Turned by hand at its top, the stem of a corkscrew drives a steel screw into the cork and is then lifted by two toothed arms, whichever way it happens to face. Heights are from its lower end, where the screw's 5.4 mm spigot enters 15 mm, with a 45 degree shoulder widening to 7.3 mm and a 3 mm cross hole at 8 mm; the arms' teeth, 2.3 mm wide at the tip and reaching to 3.5 mm from the axis, engage at eight places 6.5 mm apart from 22.75 mm up; the stem runs in an 11 mm bore, whose top edge must stop it at 77 mm, and there the raised arms leave 25 mm each side of the axis at 84 mm and 30 mm at 93 mm. It carries 450 N of pull, half from each arm, and 3 N·m, in wet hands; 100,000 are needed a year.

Since the arms must mesh at any angle, the rack is a row of seven rings, 10.7 mm across, between a plain boss and the neck. Their core is 5.9 mm, which clears the tooth tips by 0.55 mm and sees 74 MPa in shear at 3 N·m.

Plated zinc, die cast and parted along the axis, gives rings and knob in one piece. The rings thin from 2.6 mm at the root to 2.1 mm at the rim so that they release. The boss has 2.6 mm of metal round a reamed 5.5 mm socket, 16 mm deep with a conical mouth, and a 3 mm cross hole.

The 10.8 mm neck ends in a 45 degree flare that lands on the bore's edge. The oval knob is 53 x 31.4 mm, so 3 N·m takes 57 N at each end, and it passes between the raised arms. A dish in each face keeps its 6 mm thickness from becoming a heavy slab.

The part in FreeCAD (millimetres):

```python
"""Stem. Knob, neck, rings and boss, with the worm's socket and the hole for its pin. Its lower end is at z = 62."""

import math
import FreeCAD as App
import Part
from FreeCAD import Vector

ring_d, core_d, ring_pitch, top_ring_z = 10.7, 5.9, 6.5, 127
ring_root_t, ring_rim_t = 2.6, 2.1
rings = 7
boss_bottom, socket_d, socket_depth = 62, 5.5, 16
neck_d, neck_top, flat_bottom, flat_angle = 10.8, 142.6, 136.5, 21
flare_z, flare_h = 138.9, 0.45  # the neck flares at 45 degrees into the knob
knob_w, knob_h, knob_z = 53, 31.4, 155.2
knob_t = 6
dish_w, dish_h, dish_x = 33.6, 19.4, -5
dish_depth = 1.8  # the back has the same dish
dimple_r, dimple_depth, dimple_z = 3.5, 2.2, 136.5  # thins the neck from behind
border_gap, border_r, border_depth = 1, 0.6, 0.35
worm_d = 7.3
cross_d = 3
cross_z = 70
ring_zs = [top_ring_z - k * ring_pitch for k in range(rings)]
neck_bottom = top_ring_z + ring_pitch - ring_root_t / 2
boss_top = ring_zs[-1] - ring_pitch + ring_root_t / 2


def tan(degrees):
    return math.tan(math.radians(degrees))


def outline(corners):
    """The edges of an open XZ profile through corners (x, z) or (x, z, radius); the first and last corners are sharp."""
    points = [Vector(c[0], 0, c[1]) for c in corners]
    edges = []
    last = points[0]
    for corner, before, point, after in zip(corners[1:], points, points[1:], points[2:] + points[:1]):
        if len(corner) == 2:
            edges.append(Part.makeLine(last, point))
            last = point
            continue
        radius = corner[2]
        u, v = (before - point).normalize(), (after - point).normalize()
        half = u.getAngle(v) / 2
        setback = radius / math.tan(half)
        start, end = point + u * setback, point + v * setback
        middle = point + (u + v).normalize() * (radius / math.sin(half) - radius)
        edges += [Part.makeLine(last, start), Part.Arc(start, middle, end).toShape()]
        last = end
    return edges


def turn(edges, closing_points):
    """Close a profile through closing_points and revolve it about the Z axis."""
    wire = Part.Wire(edges + Part.makePolygon(closing_points).Edges)
    return Part.Face(wire).revolve(Vector(0, 0, 0), Vector(0, 0, 1), 360)


def ellipse(x, y, width, height):
    """An upright ellipse, centred at (x, y, 0)."""
    centre = Vector(x, y, 0)
    curve = Part.Ellipse(centre + Vector(width / 2, 0, 0), centre + Vector(0, 0, height / 2), centre)
    return Part.Wire(curve.toShape())


def make_knob():
    """An oval cushion about the origin, with a bordered dish in each face."""
    land_w, land_h = dish_w + 4 * border_gap, dish_h + 4 * border_gap
    dish_r = (dish_h ** 2 / 4 + dish_depth ** 2) / (2 * dish_depth)
    dish_centre = Vector(dish_x, -knob_t / 2 + dish_depth - dish_r, 0)
    dish_long_r = dish_r * dish_w / dish_h
    dish_arc = Part.Ellipse(dish_centre, dish_long_r, dish_r).toShape(math.pi, 2 * math.pi)
    dish_axis = Part.makeLine(dish_centre + Vector(dish_long_r, 0, 0), dish_centre - Vector(dish_long_r, 0, 0))
    dish = Part.Face(Part.Wire([dish_arc, dish_axis])).revolve(dish_centre, Vector(1, 0, 0), 360)

    border_y = -knob_t / 2 - border_r + border_depth
    border_path = ellipse(dish_x, border_y, dish_w + 2 * border_gap, dish_h + 2 * border_gap)
    border_start = Vector(dish_x + dish_w / 2 + border_gap, border_y, 0)
    border_profile = Part.Wire(Part.makeCircle(border_r, border_start, Vector(0, 0, 1)))
    border = border_path.makePipeShell([border_profile], True, False)

    sections = [
        ellipse(dish_x * inward, -height * knob_t / 2,
                knob_w + (land_w - knob_w) * inward, knob_h + (land_h - knob_h) * inward)
        for inward, height in ((1, -1), (0.75, -0.93), (0, 0), (0.75, 0.93), (1, 1))
    ]
    knob = Part.makeLoft(sections, True, False, False, 8)
    for tool in (dish, border):
        knob = knob.cut(tool).cut(tool.mirror(Vector(0, 0, 0), Vector(0, 1, 0)))
    return knob


def make_stem_casting():
    """The stem without its socket."""
    rim, core, cone = ring_d / 2, core_d / 2, (ring_root_t - ring_rim_t) / 2
    corners = [(0, boss_bottom), (rim, boss_bottom, 0.5), (rim, boss_top - cone, 0.5), (core, boss_top, 0.4)]
    for z in reversed(ring_zs):
        corners += [(core, z - ring_root_t / 2, 0.4), (rim, z - ring_rim_t / 2, 0.5),
                    (rim, z + ring_rim_t / 2, 0.5), (core, z + ring_root_t / 2, 0.4)]
    corners += [(core, neck_bottom, 0.4), (rim, neck_bottom + cone, 0.5), (neck_d / 2, flare_z, 0.4),
                (neck_d / 2 + flare_h, flare_z + flare_h, 0.8), (neck_d / 2, neck_top - cone, 0.3), (0, neck_top)]
    profile = outline(corners)

    # the rounded top of the neck is turned separately: its seam is hidden in the knob,
    # and the flats remove the seam of the flare below it
    top_start = profile[-2].Vertexes[0].Point
    top_centre = Vector(0, 0, top_start.z)
    body = turn(profile[:-2], [top_start, top_centre, Vector(0, 0, boss_bottom)])
    body = body.rotated(Vector(0, 0, 0), Vector(0, 0, 1), -90)
    top = turn(profile[-2:], [Vector(0, 0, neck_top), top_centre, top_start])

    # the two flats of the neck meet at the top of this wedge
    wedge_top = flat_bottom + ring_d / 2 / tan(flat_angle)
    wedge_points = [
        Vector(-ring_d, 0, wedge_top),
        Vector(-ring_d, -wedge_top * tan(flat_angle), 0),
        Vector(-ring_d, wedge_top * tan(flat_angle), 0),
        Vector(-ring_d, 0, wedge_top),
    ]
    wedge = Part.Face(Part.makePolygon(wedge_points)).extrude(Vector(2 * ring_d, 0, 0))
    dimple = Part.makeSphere(dimple_r, Vector(0, ring_d / 2 - dimple_depth + dimple_r, dimple_z))
    return (
        body.fuse(top)
        .common(wedge)
        .fuse(make_knob().translated(Vector(0, 0, knob_z)))
        .cut(dimple)
    )


end = boss_bottom + socket_depth
socket_top = end + socket_d / 2 * tan(31)
socket = turn(
    outline([(0, boss_bottom), (worm_d / 2, boss_bottom), (socket_d / 2, boss_bottom + (worm_d - socket_d) / 2),
             (socket_d / 2, end), (0, socket_top)]),
    [Vector(0, 0, socket_top), Vector(0, 0, boss_bottom)],
)
cross_hole = Part.makeCylinder(cross_d / 2, 2 * ring_d, Vector(0, -ring_d, cross_z), Vector(0, 1, 0))

result = make_stem_casting().cut(socket).cut(cross_hole)
Part.show(result)
```
